The front window of a biosafety cabinet is two clear plies bonded to a 0.4 mm film. This part is one ply.

Heights are from the shut window's lower edge:

- Guides: side slots 7.1 mm wide and 11.5 mm deep, with bottoms 1,055 mm apart.
- Seal: a wiper touches the rear face at 629 mm. Belt fittings must stay above it.
- Service cover: begins at 694 mm and must come off with the window shut.
- Belts: 380 mm either side of the middle. Each fitting has two screws 40 mm apart in 10 mm sleeves, and reaches 15 mm below them.
- Drive: sized to lift 120 N. If it stalls, 10 N m at 28 mm radius pulls with 357 N. On one belt alone, that is 357 / 4 = 89 N per hole in each ply.
- The user looks through it, and it must stop 254 nm ultraviolet.
- Wiped with 70% ethanol.
- 2,000 plies a year.

I choose soda-lime glass: it stays clear under ethanol and wiping, and is practically opaque at 254 nm. Each ply is cut, ground and drilled before laminating.

**Thickness.** Two 3 mm plies and the film make 6.4 mm, which runs in the 7.1 mm slots. The glass weighs 1.052 x 0.69 x 15 = 10.9 kg, or 107 N. Plies of 4 mm would weigh 142 N, more than the drive is sized for, and would not fit the slots.

**Outline.** A width of 1,052 mm leaves 1.5 mm at each slot bottom and keeps 10 mm of glass inside each guide. A height of 690 mm ends 4 mm below the service cover.

**Holes.** Four 12 mm holes lie 25 mm below the top edge. That keeps the belt fittings 21 mm above the wiper's line of contact and leaves 19 mm of glass over each hole. They clear the sleeves by 1 mm all round, which allows for small misalignment between the plies.

The model, in CadQuery:

```python
"""One ply of the front window. The origin is the middle of its rear face, with y up: the lower edge, from which the heights are given, is at y = -345."""

import cadquery as cq

SIDES = (-1, 1)
PANE_W = 1052
PANE_H = 690
PLY = 3
BELT_X = 380
BUCKLE_PITCH = 40
BUCKLE_DOWN = 25
PANE_HOLE = 12
PANE_HOLES = [(side * BELT_X + k * BUCKLE_PITCH / 2, PANE_H / 2 - BUCKLE_DOWN) for side in SIDES for k in SIDES]


def slab(x, y, radius, t):
    return cq.Workplane("XY").rect(x, y).extrude(t).edges("|Z").fillet(radius)


t = PLY

result = (
    slab(PANE_W, PANE_H, 2, t)
    .faces(">Z")
    .workplane(origin=(0, 0, t))
    .pushPoints(PANE_HOLES)
    .hole(PANE_HOLE)
)
```
